A turning camera mount on a robot's roof has its drive between two upright end plates. Two equal covers, front and rear, close it against rain. 120 a year.

Datum: the vertical turning axis, at the underside of the mount's base plate.

- The end plates' outer faces are 112 mm either side. They are 12 mm thick, reach 56 mm forward and back and end 102 mm up. Their upper corners can be cut to suit. M4 threads lie in the middle of their edges, 19 and 51 mm up.
- The base plate is 8 mm thick and also reaches 56 mm.
- Cables inside rise to 90 mm.
- The camera head swings over the mount, about an axis 64 mm up. Its flat underside passes 70 mm from that axis, from 20 degrees nose-down to 60 nose-up.
- The covers meet over the middle, on a 22 mm wide sealing strip, 2 mm thick.

The head's underside decides the outline. A square cover 58 mm out and 104 high would have its corner 40 mm above the tilt axis: √(58² + 40²) = 70.5 mm away, and the head would strike it at about 49 degrees nose-up. A 22 mm chamfer brings the furthest upper point in to 61 mm, which leaves 9.

So the cover has three flats, upright, slope and top, with two 45 degree folds. At 224 mm wide it ends flush with the end plates' outer faces. It also laps the base plate's edge, so water runs off below the joint. Each top stops 0.2 mm short of the middle, over the sealing strip, which still clears the cables by 10 mm.

It is 2 mm 5052-H32, laser-cut, folded and painted. Four 4.5 mm holes take M4 screws from outside, so the drive can be reached without lifting the head off.

CAD program (FreeCAD, mm):

```python
"""Yoke cover."""

from math import radians, tan

import FreeCAD as App
import Part
from FreeCAD import Vector

SHEET = 2
BEND_RADIUS = 2
CORNER_GAP = 0.4
CLEARANCE = {3: 3.4, 4: 4.5, 5: 5.5, 6: 6.6, 8: 9, 10: 11}
YOKE_Z = 711
YOKE_X, YOKE_Y, YOKE_TOP, YOKE_CHAMFER = 58, 112, 815, 22
YOKE_END = 12
YOKE_COVER_SCREW_Z = (730, 762)
SIDES = (-1, 1)


def bend_edges(shape, corners):
    """The edges across the robot that pass through the given corners of the profile."""
    middles = [Vector(p.x, 0, p.z) for p in corners]
    return [e for e in shape.Edges if any(e.CenterOfMass.distanceToPoint(m) < 0.01 for m in middles)]


YOKE_COVER_SCREWS = [Vector(YOKE_X, side * (YOKE_Y - YOKE_END / 2), z - YOKE_Z) for side in SIDES for z in YOKE_COVER_SCREW_Z]

top = YOKE_TOP - YOKE_Z
line = [Vector(x, -YOKE_Y, z) for x, z in ((YOKE_X, 0), (YOKE_X, top - YOKE_CHAMFER), (YOKE_X - YOKE_CHAMFER, top), (CORNER_GAP / 2, top))]

# The inside of the sheet, with its corners set back for the 45 degree bends
back = SHEET * tan(radians(45) / 2)
inside = [
    line[0] + Vector(-SHEET, 0, 0),
    line[1] + Vector(-SHEET, 0, -back),
    line[2] + Vector(-back, 0, -SHEET),
    line[3] + Vector(0, 0, -SHEET),
]

profile = Part.Face(Part.makePolygon(line + inside[::-1] + line[:1]))
cover = profile.extrude(Vector(0, 2 * YOKE_Y, 0))
cover = cover.makeFillet(BEND_RADIUS + SHEET, bend_edges(cover, line[1:3]))
cover = cover.makeFillet(BEND_RADIUS, bend_edges(cover, inside[1:3]))

for point in YOKE_COVER_SCREWS:
    cover = cover.cut(Part.makeCylinder(CLEARANCE[4] / 2, SHEET, point, Vector(-1, 0, 0)))

result = cover
Part.show(result)
```
